Please design the roof and upper side walls of a vacuum chamber for a plasma cleaner, 100 a year. The chamber is 220 mm wide and 220 high inside. Its lower half meets yours at mid-height.

Depths count from the door's sealing face. The front frame takes your front end in a seat whose floor is at 10 mm; the seat is 232 mm square with corners of 14 mm radius. The rear wall, 230 mm square with corners of 13 mm radius, closes the chamber at 240 mm. Gas comes in through the roof above the middle of the electrode, on the centre line at 120 mm, by a port with a 9.8 mm spigot. The electrode, under 0.5 kg, hangs from the roof.

Outside is the atmosphere, 0.101 MPa; inside is vacuum with oxygen plasma. The joints must be leak-tight.

Air pressure on flat walls decides the thickness. Taken as a clamped square plate, a 5 mm wall sees 0.308 × 0.101 × (220 / 5)² = 60 MPa. At 3 mm it would be 167 MPa, too near the yield of 304.

I fold the roof and both half sides from one plate, as a U 230 mm wide, 115 high and 230 long. A clamped wall bends hardest along its edges, and the U has solid folded metal at those between roof and sides. The long weld seams fall at mid-height of the sides, where the bending across them is less than half as great. Folding also needs only standard tools, which suits 100 a year.

The inside radius is 8 mm, so the outside is 13 and matches the rear wall's corners. The only cut-out is a 10 mm hole for the gas port, 110 mm from the front end, with 0.1 mm of play round the spigot. Stainless 304 withstands the oxygen plasma bare and welds tight.

The part in FreeCAD (millimetres):

```python
"""Upper shell, drawn upside down: the roof lies at the bottom, and z = 0 is the seam at mid-height.

y = 0 is the front end, 10 mm behind the door's sealing face.
"""

import FreeCAD as App
import Part
from FreeCAD import Vector

TUBE = 30
HINGE_Y = -TUBE / 2
PIVOT_DEPTH = 10
DOOR_Y = HINGE_Y + PIVOT_DEPTH  # the sealing plane
BOX = 220
BOX_D = 240
BOX_R = 8
WALL = 5
FLANGE_T = 15
REGISTER = 5
SHELL_Y, BOX_END = DOOR_Y + FLANGE_T - REGISTER, DOOR_Y + BOX_D
SHELL_L = BOX_END - SHELL_Y
BOSS_SPIGOT = 10
ELECTRODE_Y = 115


def trough(half, r):
    """A block below z = 0, with its two long bottom edges rounded to r."""
    block = Part.makeBox(2 * half, SHELL_L, half, Vector(-half, 0, -half))
    edges = [
        e for e in block.Edges
        if abs(e.CenterOfMass.z + half) < 0.01 and abs(abs(e.CenterOfMass.x) - half) < 0.01
    ]
    return block.makeFillet(r, edges)


def make_lower_shell():
    half = BOX / 2 + WALL
    return trough(half, BOX_R + WALL).cut(trough(BOX / 2, BOX_R))


def make_upper_shell():
    hole = Part.makeCylinder(BOSS_SPIGOT / 2, BOX, Vector(0, ELECTRODE_Y - SHELL_Y, -BOX))
    return make_lower_shell().cut(hole)


result = make_upper_shell()
Part.show(result)
```
